Design the tube that joins a quadcopter's body to one motor pod. Measure x outward from the body's centre line.

- Two clamps, 8 wide with a 20 mm bore, sit at x 54 and 116. A 3 mm dowel stands up from below in the inner one.
- The pod's shoulder is at x 294. Its spigot, 17.8 across, reaches back to x 268. A second 3 mm dowel comes from below at x 276.
- A liner, 17.7 across and 74 long under its end flange, slides into the inner end. It must back both clamps, from x 50 to 120.
- The landing leg clamps x 262 to 293.5. Leads run inside.

The propeller at x 320 lifts 29 N at most. A rough landing puts 66 N up at x 276 and 10 N sideways 238 lower. The two dowels alone set the motor upright. Outdoors, -20 to 45 °C; 400 a year.

The clamps and the spigot set a 20 x 18 tube of phenolic laminate. It is sawn to length.

Bending is worst at the outer clamp's edge, x 120, in a rough landing: 66 x 156 + 10 x 238 = 12,700 N mm over 270 mm³, or 47 MPa. The tube will also bend some millimetres at full thrust, so strength and stiffness should be tested.

The inner end lies at x 48. From there the 74 mm liner reaches x 122 and backs both clamps with 2 mm to spare at each end. Up to the pod's shoulder that makes 246 mm. The bore leaves 0.1 all round the spigot for adhesive.

Both dowel holes are 3.05, at 6 and 228 from the inner end, and go through the lower wall only. They are drilled in one jig, in line, because any twist between them would lean the motor.

CAD program (CadQuery, mm):

```python
"""Arm tube. It runs outward along z from its inner end, which is the brief's x 48; +x here points down."""

import cadquery as cq

ARM_LENGTH = 320
ARM_D, ARM_BORE, ARM_START = 20, 18, 48
ARM_PIN_HOLE = 3.05
CLAMP_AT = (54, 116)
POD_NECK = 26
LEG_AT = 276

ARM_TUBE_L = ARM_LENGTH - POD_NECK - ARM_START
ARM_PINS = (CLAMP_AT[0] - ARM_START, LEG_AT - ARM_START)

tube = cq.Workplane("XY").circle(ARM_D / 2).circle(ARM_BORE / 2).extrude(ARM_TUBE_L)
pins = (
    cq.Workplane("YZ")
    .pushPoints([(0, z) for z in ARM_PINS])
    .circle(ARM_PIN_HOLE / 2)
    .extrude(ARM_D / 2)
)

result = tube.cut(pins)
```
